A connector block is screwed onto a flat pad on a servo motor, and the joint has to keep out oil mist and splashed coolant to IP54. Design the seal between them. Sizes are from the middle of the four screws, which is 0.5 off the pad's own along its short side.
- Block foot 93 x 47; pad 94 x 49; both faces machined flat.
- The faces stand 0.8 apart when screwed down.
- That gap is set by four metal lands, one in each corner, round screws at ±42 and ±19. Each land reaches 4.5 inward past its screw's centre, with a rounded corner.
- An opening 82 x 38 with R18 corners carries leads and must stay clear.
- The block is hollow above the opening. At both ends the hollow reaches 42.8 from the centre, and its corners nearest the lands are at 42.8 and 11.3, rounded R3.
- The block comes off for service.
- 3,000 a year.

Flat faces and a fixed gap allow a plain sheet gasket, which a steel-rule die cuts in one stroke with hardly any tooling cost. Nitrile withstands the oil.

Sheet 1 thick in a 0.8 gap is squeezed by a fifth, and the metal lands carry the rest of the screw force.

The outline follows the block's foot and the hole follows the lead opening, which uses all the sealing width there is: 4.5 on the long sides and 3.7 at the ends, where the rubber is 5.5 wide but its inner 1.8 lies under the block's hollow and isn't squeezed. The corners are cut away round the lands with 0.5 of play, so the rubber can't creep under them and hold the block off the pad. The narrowest place is between the cut-away round a land and the hollow's nearest corner, where about 3 mm is squeezed; 3.2 mm of rubber remains between the cut-away and the opening's corner. The screws stay outside the sealing line, so their holes need no seals.

The part in CadQuery (millimetres):

```python
"""Gasket."""

import cadquery as cq

pad_screw_along, pad_screw_across = 19, 42
well_l = 38
well_w = 82
well_r = 18
gasket_t = 1
land_r, land_play = 4.5, 0.5
base_l = 47
base_w = 93


def lands(r):
    """The four corners on which the block stands, each reaching r past its screw."""
    return (
        cq.Workplane("XY")
        .rarray(2 * pad_screw_along + 20, 2 * pad_screw_across + 20, 2, 2)
        .rect(20 + 2 * r, 20 + 2 * r)
        .extrude(gasket_t)
        .edges("|Z")
        .fillet(r)
    )


well = cq.Workplane("XY").rect(well_l, well_w).extrude(gasket_t).edges("|Z").fillet(well_r)

gasket = (
    cq.Workplane("XY")
    .rect(base_l, base_w)
    .extrude(gasket_t)
    .cut(well)
    .cut(lands(land_r + land_play))
)

result = gasket
```
